An 8 kg underwater camera housing needs a foot plate by which it is anchored to the sea bed and hoisted. Take the housing's axis as origin, with x toward its cable side; the centre of mass lies near x = 14. Above the plate lies a T-shaped spacer: a bar of x ±45, y ±105, and an arm of y ±58 that runs out to x = 127. Six M5 cap screws with 10 mm washers come from below at (0, ±99) and (±54, ±99), and nothing may stand out underneath. The hoist is a bridle of three 2 m legs, each pulling up with 120 N, and the legs must clear a 205 mm flange whose top is 226 mm above the plate's underside. The housing may be 260 mm wide at most. It stays in sea water for years; 12 are needed a year.

Three lifting points round the centre of mass keep the housing upright, so I put 12 mm holes at (136, ±100) and (-126, 0). They serve the anchors as well. Equal legs from there pass the flange at the front with about 7 mm to spare, measured to the leg's centreline.

Cast acrylic, 12 mm thick, doesn't corrode and is simply milled from both sides and polished. At a rear hole the pull acts 42 mm outside the spacer's arm: 120 × 42 = 5,040 N mm over some 60 mm of width is 3.5 MPa. At the front, 81 mm from the bar, nearly the whole width carries it, at about 2 MPa.

The plate measures 292 × 232 mm. Its front corners are cut off by 80 mm, since the single front hole needs no width there. Corners have a 16 mm radius, which leaves 10 mm of material round the rear holes. Counterbores 11 mm wide and 7 mm deep sink washer and head by a millimetre, with 5 mm left above them.

The model, in OpenSCAD:

```openscad
// Lower plate.

$fn = 96;
eps = 0.01;

CLEAR_5 = 5.5;  // clearance hole, ISO 273
EDGE_R = 2;  // polished round on the plates' edges
LOWER_T = 12;
LOWER_HALF = 116;
LOWER_FRONT = -139;
LOWER_REAR = 153;
LOWER_CUT = 80;
LOWER_CORNER_R = 16;
ANCHOR_D = 12;  // these holes also take the hoist's bridle: three legs of 2 m, which clear the dome's flange
ANCHORS = both_sides([[136, 100], [-126, 0]]);
PLATE_SCREWS = both_sides([[-54, 99], [0, 99], [54, 99]]);
PLATE_BORE_D = 11;
PLATE_BORE_DEPTH = 7;

// Each point and its mirror image across the x axis.
function both_sides(points) =
    [for (p = points) for (side = p[1] != 0 ? [-1, 1] : [1]) [p[0], side * p[1]]];

// The outline with its corners rounded, drawn in by inset.
module lower_plate_outline(inset = 0) {
    side = [
        [LOWER_FRONT, LOWER_HALF - LOWER_CUT],
        [LOWER_FRONT + LOWER_CUT, LOWER_HALF],
        [LOWER_REAR, LOWER_HALF]
    ];
    offset(r = LOWER_CORNER_R - inset)
        offset(delta = -LOWER_CORNER_R)
            polygon(concat(
                [for (p = side) [p[0], -p[1]]],
                [for (i = [2:-1:0]) side[i]]
            ));
}

// The plate with its top and bottom edges rounded.
module plate_body() {
    hull()
        for (a = [0:7.5:90]) {
            z = EDGE_R * (1 - sin(a));
            translate([0, 0, z])
                linear_extrude(height = LOWER_T - 2 * z)
                    lower_plate_outline(EDGE_R * (1 - cos(a)));
        }
}

difference() {
    plate_body();

    for (p = ANCHORS)
        translate([p[0], p[1], -eps])
            cylinder(d = ANCHOR_D, h = LOWER_T + 2 * eps);

    // screws counterbored from below
    for (p = PLATE_SCREWS)
        translate([p[0], p[1], -eps]) {
            cylinder(d = CLEAR_5, h = LOWER_T + 2 * eps);
            cylinder(d = PLATE_BORE_D, h = PLATE_BORE_DEPTH + eps);
        }
}
```
